This moving half of a spine hinge, two a year, lets one end of a walking robot swing 33 degrees up and down, then stops it against knocks of 12 N m. From the axis of its 3 mm pin, with y towards the robot's end, it works in a fork with a 14.2 mm slot that runs back to y = -14, between lugs that reach y = 3.5 and x = ±12.5; the fork's floor lies 5.8 mm below the pin, open between y = -5 and 5 for a rubber cushion whose free top is 2.8 mm below the pin, and falls away at 33 degrees from y = 3.5 to 6.5. A 25 mm wide link lies against its underside from y = 13 on, with 2.4 mm holes at x = ±5, y = 17 and 32, and all of it stays dry.

Both stops belong in this piece, so it is milled from both sides in 6061-T6, and the pin's hole is drilled and reamed in a jig. Folded down, the flat underside meets the sloping lip. Folded up, a 33 degree bevel under the nose lies flat on the floor, so the knock is spread over a face and not an edge. The nose reaches 11 mm behind the pin, far enough to land on solid floor beyond the cushion's opening.

The tongue is 14 mm wide, with 0.2 mm play in the slot, and 6 mm thick, which presses the cushion by 0.2 mm at rest. Its weakest section is at the 3.07 mm bore: 12 N m on 73 mm³ gives 165 MPa, against about 275 MPa yield.

At y = 8 it widens to the link's 25 mm, clear of the lugs through the swing, with 2 mm fillets in the corners.

The part in CadQuery (millimetres):

```python
"""Hinge leaf. The pin's axis is x."""

import math
import cadquery as cq

LINK_W = 25
LINK_GAUGE = 10  # across each pair of screws
LEAF_ROWS = (17, 32)  # from the hinge pin
LEAF_L, LEAF_T, LEAF_SHOULDER, LEAF_FILLET = 39, 6, 8, 2
TONGUE_W = 14
LUG_L = 7
PIN_BORE = 3.07
PIN_LEAD = 0.3
FLOOR_DROP = 5.8
NOSE = 11
LIP_START = LUG_L / 2
SWING = math.atan2(FLOOR_DROP, LIP_START) - math.asin(LEAF_T / 2 / math.hypot(FLOOR_DROP, LIP_START))
SLOPE = math.tan(SWING)
BEVEL_START = (FLOOR_DROP - LEAF_T / 2 * math.cos(SWING)) / math.sin(SWING)
METAL_HOLE = 2.4


def pairs(rows, gauge):
    """Two holes side by side in each row."""
    return [(side * gauge / 2, y) for y in rows for side in (-1, 1)]


LEAF_HOLES = pairs(LEAF_ROWS, LINK_GAUGE)

leaf = (
    cq.Workplane("XY")
    .moveTo(0, (LEAF_SHOULDER + LEAF_L) / 2)
    .rect(LINK_W, LEAF_L - LEAF_SHOULDER)
    .extrude(LEAF_T / 2, both=True)
    .moveTo(0, (LEAF_SHOULDER - NOSE) / 2)
    .rect(TONGUE_W, LEAF_SHOULDER + NOSE)
    .extrude(LEAF_T / 2, both=True)
    .edges("|Z")
    .edges(
        cq.selectors.BoxSelector(
            (-TONGUE_W / 2 - 1, LEAF_SHOULDER - 1, -LEAF_T),
            (TONGUE_W / 2 + 1, LEAF_SHOULDER + 1, LEAF_T),
        )
    )
    .fillet(LEAF_FILLET)
)

bevel = (
    cq.Workplane("YZ")
    .polyline(
        [
            (-NOSE, -LEAF_T / 2),
            (-BEVEL_START, -LEAF_T / 2),
            (-NOSE, (NOSE - BEVEL_START) * SLOPE - LEAF_T / 2),
        ]
    )
    .close()
    .extrude(TONGUE_W / 2, both=True)
)

leaf = (
    leaf.cut(bevel)
    .copyWorkplane(cq.Workplane("XY", origin=(0, 0, LEAF_T / 2)))
    .pushPoints(LEAF_HOLES)
    .hole(METAL_HOLE)
)

for plane, x in (("YZ", TONGUE_W / 2), ("ZY", -TONGUE_W / 2)):
    leaf = (
        leaf.copyWorkplane(cq.Workplane(plane, origin=(x, 0, 0)))
        .pushPoints([(0, 0)])
        .cskHole(PIN_BORE, PIN_BORE + 2 * PIN_LEAD, 90, depth=TONGUE_W / 2)
    )

result = leaf
```
